A wafer turret finds its home position when a fin on its index wheel enters a slot sensor. The sensor sits to one side of its narrow bracket, and this part joins the two.

Datum: the lower hole in the bracket's rear face; x to the right, z up, depth to the rear.

- Bracket: upright leg 7 mm wide and 2 mm thick, ending at z 17, with 3.4 mm holes at z 0 and 13.
- Sensor: faces the rear. Its 3 mm foot takes M2 screws at x −9.5, z 15.3 and 20.6. Its 5 mm slot is centred on z 6; the slot's floor is 7 mm and its mouth 16 mm from the seat.
- Fin: 2 mm thick, centred on z 6. At the sensor, its tip passes about 13.4 mm behind the bracket's face at the nearest.
- Room: posts at x −18.5 and 8.5; deck above z 29.
- The load is a sensor of a few grams. Falling clean air, 20 to 25 °C.
- 60 a year.

All that is needed is a flat piece with two pairs of threads, 9.5 mm apart sideways. It is laser-cut from 3 mm 5052 sheet, tapped and anodised. There is no bend, because bracket and sensor face the same way.

The thickness has two jobs. It holds six pitches of an M3 thread, so the bracket's screws need no nuts in the narrow gap between the posts. It also sets the sensor's depth: the slot's floor comes to 3 + 7 = 10 mm, which leaves the fin about 3.4 mm, while the fin still reaches some 5 mm into the slot.

The plate is 18 mm wide and 28 mm high at the bracket. It stays 4 mm from the left post and 5 mm from the right one. On the sensor's side its lower edge is 6 mm higher.

Nothing is adjustable. The bracket's holes allow 0.2 mm of shift, and the fin has (5 − 2) / 2 = 1.5 mm above and below.

CAD program (CadQuery, mm):

```python
"""Station plate. The brief's datum lies at (-0.5, -71.5, 8) here; x is to the right, y to the rear and z up."""

import cadquery as cq

STATION_PLATE, STATION_PLATE_Y = [(-15, 10), (-4, 10), (-4, 4), (3, 4), (3, 32), (-15, 32)], (-71.5, -68.5)
SENSOR_SCREW_D = 2
SENSOR_SCREWS = [(-10, 14 + z) for z in (9.3, 14.6)]
STATION_PLATE_SCREW_D = 3
STATION_PLATE_SCREWS = [(-0.5, z) for z in (8, 21)]

result = (
    cq.Workplane("XZ", origin=(0, STATION_PLATE_Y[1], 0))
    .polyline(STATION_PLATE)
    .close()
    .pushPoints(STATION_PLATE_SCREWS)
    .circle(STATION_PLATE_SCREW_D / 2)
    .pushPoints(SENSOR_SCREWS)
    .circle(SENSOR_SCREW_D / 2)
    .extrude(STATION_PLATE_Y[1] - STATION_PLATE_Y[0])
)
```
